The drum is the body of an 11.3 kg benchtop UV unit: it stands on the bench and houses fan, supply and emitters in room air. Measured from its axis and the floor's underside, y to the rear, its rim is bonded into a ring groove of radius 218.5 to 221.5 mm that runs from 177 to 182 mm up. A control pod, 243 x 94 mm, is welded on in front, centred 84 mm up, with a 200 x 60 mm passage; a rear plate covers a 54 x 100 mm opening centred 85 mm up, on four M4 screws 15 degrees either side and 48 mm above and below. The floor takes 25 mm feet at (±130, ±130) and (0, 188), an M4 earth stud at (-55, 170) and a central 92 mm fan (34 mm hub, 89 mm bore, screws 82.5 mm apart) that moves about 10 L/s in and out; we need 60 a year.

The body must be round, closed below and light, so I spin it in one piece from 2 mm 5052-H32. Sixty a year justify a former but no drawing tool, and there is no seam to finish.

The outside radius is 221 mm, which leaves 0.5 mm for glue on each side of the wall in the groove. The height of 182 mm puts the rim on the groove's bottom. The 20 mm corner suits spinning and leaves the floor flat out to 201 mm, just enough for the rear foot, whose edge reaches 200.5 mm.

All openings are cut after spinning. Air enters by 54 holes of 8 mm on radii of 20, 30 and 40 mm, facing the fan's blades. It leaves by 72 more, high in the wall and 24 to 48 degrees either side of the rear, clear of the rear plate. At 10 L/s the intake runs at 0.010 / 0.0027 = 3.7 m/s.

The model, in CadQuery:

```python
"""Drum. z = 0 is the bench, 10 mm below the floor's underside."""

from math import cos, radians, sin
import cadquery as cq


def polar(r, angles):
    return [(r * cos(radians(a)), r * sin(radians(a))) for a in angles]


def corners(x, y):
    return [(-x, -y), (x, -y), (x, y), (-x, y)]


CLEAR = {3: 3.4, 4: 4.5, 5: 5.5}  # clearance holes
SHELL_R, WALL, CORNER = 221, 2, 20
FOOT_H = 10
FEET = corners(130, 130)
HINGE_FOOT = (0, 188)  # carries the open lid
FLOOR_Z = FOOT_H + WALL
FAN_SCREWS = corners(41.25, 41.25)
VENT_D, INTAKE = 8, [at for r in (20, 30, 40) for at in polar(r, range(0, 360, 600 // r))]
VENTS = [(90 + s * a, z)  # angle, height
         for s in (-1, 1) for a in range(24, 49, 3) for z in range(124, 161, 12)]
RIM_Z = 200
RING_H = 13
DRUM_GROOVE_H = 5
DRUM_H = RIM_Z - RING_H + DRUM_GROOVE_H - FOOT_H
POD_Y, PANEL_Z = -228, 94
POD_DEPTH = 52
POD_WINDOW = (200, 60, 10)
EARTH_AT = (-55, 170)
REAR_Z = 95
REAR_ANGLE = 15
REAR_OPENING = (54, 100, 6)
REAR_SCREW_Y = 48
PANEL = (0, POD_Y, PANEL_Z)
REAR = (0, SHELL_R, REAR_Z)
REAR_SCREWS = [(90 + a, REAR_Z + y) for a, y in corners(REAR_ANGLE, REAR_SCREW_Y)]


def pan(height):
    """A spun shell that stands on z = 0, open at the top."""
    return (
        cq.Workplane("XY")
        .circle(SHELL_R)
        .extrude(height)
        .faces("<Z")
        .edges()
        .fillet(CORNER)
        .faces(">Z")
        .shell(-WALL)
    )


def floor_holes(d, points):
    """Cutters through the floor."""
    return cq.Workplane("XY").pushPoints(points).circle(d / 2).extrude(FLOOR_Z + WALL)


def wall_holes(d, places):
    """Radial cutters through the wall, each at an angle and a height."""
    return cq.Compound.makeCompound([
        cq.Workplane("YZ", origin=(SHELL_R, 0, z))
        .circle(d / 2)
        .extrude(2 * WALL, both=True)
        .rotate((0, 0, 0), (0, 0, 1), angle)
        .val()
        for angle, z in places
    ])


drum = pan(DRUM_H).translate((0, 0, FOOT_H))

for place, (width, height, radius) in ((PANEL, POD_WINDOW), (REAR, REAR_OPENING)):
    drum = drum.cut(
        cq.Workplane("XZ", origin=place)
        .rect(width, height)
        .extrude(POD_DEPTH, both=True)
        .edges("|Y")
        .fillet(radius)
    )

result = (
    drum
    .cut(floor_holes(VENT_D, INTAKE))
    .cut(wall_holes(VENT_D, VENTS))
    .cut(floor_holes(CLEAR[4], [*FEET, HINGE_FOOT, *FAN_SCREWS, EARTH_AT]))
    .cut(wall_holes(CLEAR[4], REAR_SCREWS))
)
```
